The mast of a post driver hangs on one level pivot pin. This piece keeps the pin from being drawn out of its bearing.

- Pin: 70 mm, with an M20 thread in its end. The end stands 0.5 mm proud of a bronze bearing flange, 98 mm across, with a 1 mm chamfer at its bore.
- The piece is bolted to the pin's end and turns with it, ±15°, against the greased flange.
- Axial pull when the mast leans out on a slope: 16 kN.
- A cylinder's eye comes within 60 mm of the axis, below.
- Must come off with one spanner.
- Damp and dust.
- Yearly need: 25.

A plain disc does this; its thickness is the real question. The bolt head holds it near the middle, and the flange pushes at its rim. With 16 kN at 38 mm radius and a hexagon of 15 mm, each millimetre round the head carries 16,000 × 23 / (2π × 15) = 3,900 N mm. In 12 mm of S235 that makes 6 × 3,900 / 12² = 163 MPa. A common 5 mm end washer would see over 900 MPa and dish.

The disc is 81 mm across. Outside the chamfer it bears on a ring of the flange 4.5 mm wide, and it stays 19 mm clear of the cylinder's eye. The bore is 22 mm for the M20 bolt. I laser-cut it and zinc-plate it, since paint would rub off against the bronze.

The model, in FreeCAD:

```python
"""King washer."""

import FreeCAD as App
import Part
from FreeCAD import Vector

LUG_T = 12
KING_D = 70
WASHER_T = 5
CLEAR = {4: 4.5, 5: 5.5, 6: 6.6, 8: 9, 10: 11, 12: 13.5, 16: 17.5, 20: 22}


def ring(d, bore, length):
    outer = Part.makeCylinder(d / 2, length)
    return outer.cut(Part.makeCylinder(bore / 2, length))


def make_end_washer(pin, thread, t=WASHER_T):
    return ring(pin + 11, CLEAR[thread], t)


result = make_end_washer(KING_D, 20, LUG_T)
Part.show(result)
```
